Foam rises through this clear vessel in a protein skimmer and must be gathered from a wide foot into a narrow neck. Heights are from its foot, which is fixed in a 125.8 mm recess, 1 mm deep, round a 119 mm opening. The top, at 331 mm, enters a collar bored 60.8 mm for 6 mm, with a 54 mm opening above. A guide ring with a 124.2 mm bore, 5 mm thick, is fixed on with its underside at 189 mm. A 32 mm venturi barrel slides through one side at 32 mm; a 32 mm outlet is fixed through the opposite side at 36 mm. Inside, the pump reaches 58 mm from the axis, and a 76 mm diffuser stands up to 150 mm. Lifted full, the vessel carries 45 N. It holds seawater, and 1,500 are needed a year.

Foam wants a smooth, seamless way up, and at 1,500 a year a split mould saves two cemented seams on every unit. The body is blown in clear acrylic.

- **Barrel:** 125 mm outside with a 3 mm wall leaves 59.5 mm inside radius, 1.5 mm more than the pump needs. Full to the top, the head is 3.3 kPa, and the hoop stress is 0.0033 x 61/3 = 0.07 MPa.
- **Shape:** a 15 mm shoulder radius, a flank 25 degrees from the axis, then a 185 mm sweep into the 60 mm neck. There are no ledges for foam to sit on, and gentle curves suit blowing. The bore's area falls from 11,100 to 2,290 mm².
- **Guide seat:** blown surfaces aren't true enough for a close ring, so the barrel is turned to 124 mm from 189 mm up. This leaves a 0.5 mm ledge for the ring to rest on.
- **Ports:** milled, 32.4 mm for the sliding barrel and 32.2 mm for the cemented outlet.

The model, in FreeCAD:

```python
"""Body."""

import FreeCAD as App
import Part
from FreeCAD import Vector
from math import cos, radians, sin

WALL = 3
CEMENT = 0.2  # play on a diameter between two machined faces, for solvent cement
FOOT_H = 5
BASE_T = 6
FLANGE_T = 4
FLANGE_SEAT = 1
DECK = FOOT_H + BASE_T
BODY_D, NECK_D, BODY_H = 125, 60, 331
SHOULDER_H, SHOULDER_R, SLOPE, NECK_R = 192, 15, 25, 185
BODY_Z = DECK + FLANGE_T - FLANGE_SEAT
AXIS_H = 35
AXIS_Z = DECK + AXIS_H
VENTURI_D = 32
PORT_PLAY = 0.4
TEE_Z = DECK + 39
TEE_D = 32
GUIDE_D = 132
GUIDE_Z = DECK + 192
GUIDE_SEAT = 124  # the body is turned true down to a ledge for the guide
PORTS = [(-1, AXIS_Z - BODY_Z, VENTURI_D + PORT_PLAY), (1, TEE_Z - BODY_Z, TEE_D + CEMENT)]  # side, height, diameter


def bottle(inset=0):
    """The solid inside the body's skin: barrel, shoulder, cone and a long sweep into the neck."""
    barrel, neck = BODY_D / 2 - inset, NECK_D / 2 - inset
    run, rise = 1 - cos(radians(SLOPE)), sin(radians(SLOPE))
    half_run, half_rise = 1 - cos(radians(SLOPE / 2)), sin(radians(SLOPE / 2))
    cone = ((BODY_D - NECK_D) / 2 - (SHOULDER_R + NECK_R) * run) / rise
    shoulder_r, neck_r = SHOULDER_R - inset, NECK_R + inset

    cone_z = SHOULDER_H + shoulder_r * rise
    sweep_z = cone_z + cone * cos(radians(SLOPE))
    neck_z = sweep_z + neck_r * rise

    barrel_top = Vector(barrel, 0, SHOULDER_H)
    shoulder_mid = Vector(barrel - shoulder_r * half_run, 0, SHOULDER_H + shoulder_r * half_rise)
    cone_bottom = Vector(barrel - shoulder_r * run, 0, cone_z)
    cone_top = Vector(neck + neck_r * run, 0, sweep_z)
    sweep_mid = Vector(neck + neck_r * half_run, 0, neck_z - neck_r * half_rise)
    neck_bottom = Vector(neck, 0, neck_z)

    start, barrel_bottom = Vector(0, 0, 0), Vector(barrel, 0, 0)
    neck_top, end = Vector(neck, 0, BODY_H), Vector(0, 0, BODY_H)
    profile = Part.Wire([
        Part.LineSegment(start, barrel_bottom).toShape(),
        Part.LineSegment(barrel_bottom, barrel_top).toShape(),
        Part.Arc(barrel_top, shoulder_mid, cone_bottom).toShape(),
        Part.LineSegment(cone_bottom, cone_top).toShape(),
        Part.Arc(cone_top, sweep_mid, neck_bottom).toShape(),
        Part.LineSegment(neck_bottom, neck_top).toShape(),
        Part.LineSegment(neck_top, end).toShape(),
        Part.LineSegment(end, start).toShape(),
    ])
    return Part.Face(profile).revolve(Vector(0, 0, 0), Vector(0, 0, 1), 360)


body = bottle().cut(bottle(WALL))

ledge_base = Vector(0, 0, GUIDE_Z - BODY_Z)
ledge = Part.makeCylinder(GUIDE_D / 2, SHOULDER_R, ledge_base).cut(
    Part.makeCylinder(GUIDE_SEAT / 2, SHOULDER_R, ledge_base)
)
body = body.cut(ledge)

for side, z, d in PORTS:
    port = Part.makeCylinder(d / 2, BODY_D, Vector(0, 0, z), Vector(side, 0, 0))
    body = body.cut(port)

result = body
Part.show(result)
```
